The operator's controls go on the robot's left side, above a 28 mm frame tube. Design the piece that carries them. Datum: the tube's axis, midway between the two M6 threads in its inner side, which are 110 apart.

Controls to fit, all facing outward over the tube:
- rocker switch, cutout 30.3 x 22.3, bezel 33 x 25, snaps in
- three fuse holders and one power socket, 12 mm thread, heads 15
- charging jack, 8 mm thread, head 10

Behind them they need up to 42 mm of depth, which reaches over the equipment deck. The deck's top is 22 above the tube's axis, and its edge stops 14 short of the tube's inner side. Frame clamps on the tube leave 178 of length free, 89 to each side.

A thumb pushes the switch with 50 N at most. Indoor use; 100 robots a year.

A flat plate on the tube's inner side is enough, because the controls can look out over the top of the tube. I use 3 mm 5052-H32, laser cut with all its holes in one go and anodised black. There is no bend.

The height of the controls comes from the deck. The switch cutout is 22.3 high, so with all holes centred 36 above the axis its lower edge is at 25, 3 above the deck. The bezel then also clears the top of the tube by over 9.

The plate is 166 long, which leaves about 6 to the clamps at each end. It runs from 12 below the axis to 56 above, with 6 mm corners. The two 6.6 holes sit on the axis, 110 apart.

Along the row the jack, socket and two fuses stand 20 to 21 apart, so their heads keep at least 6 between them. Then come the switch and the third fuse. The round cutouts are 0.3 over the threads. A 50 N push at 36 above the screws makes 1.8 N m. The plate touches the round tube only along a line, so the two screw heads take this, not the whole width. The switch sits 33 from the nearer screw, which gets 70% of the push, 35 N. At the upper edge of its 10 mm head the lever is 31, so 1.1 N m; on a strip only as wide as the head that is about 72 MPa, less than half of the 160 at which 5052-H32 may yield.

The model, in CadQuery:

```python
"""Switch panel. y = 0 is the height of the rail's axis; the face z = 0 lies on the rail."""

import cadquery as cq

CLEARANCE = {4: 4.5, 6: 6.6}
PANEL = (166, 68)
PANEL_T = 3
PANEL_BELOW = 12
PANEL_SCREWS = 110
PANEL_HOLES = {"sensor fuse": (62, 12.3), "switch": (22, (30.3, 22.3)), "fuse": (-8, 12.3), "module fuse": (-29, 12.3), "module": (-50, 12.3), "jack": (-70, 8.3)}
PANEL_HOLE_Z = 36  # over the rail's axis

part = (
    cq.Workplane("XY", origin=(0, -PANEL_BELOW, 0))
    .box(*PANEL, PANEL_T, centered=(True, False, False))
    .edges("|Z")
    .fillet(6)
)

screws = (
    cq.Workplane("XY")
    .pushPoints([(-PANEL_SCREWS / 2, 0), (PANEL_SCREWS / 2, 0)])
    .circle(CLEARANCE[6] / 2)
    .extrude(PANEL_T)
)
part = part.cut(screws)

for x, size in PANEL_HOLES.values():
    hole = cq.Workplane("XY", origin=(x, PANEL_HOLE_Z, 0))
    hole = hole.rect(*size) if isinstance(size, tuple) else hole.circle(size / 2)
    part = part.cut(hole.extrude(PANEL_T))

result = part
```
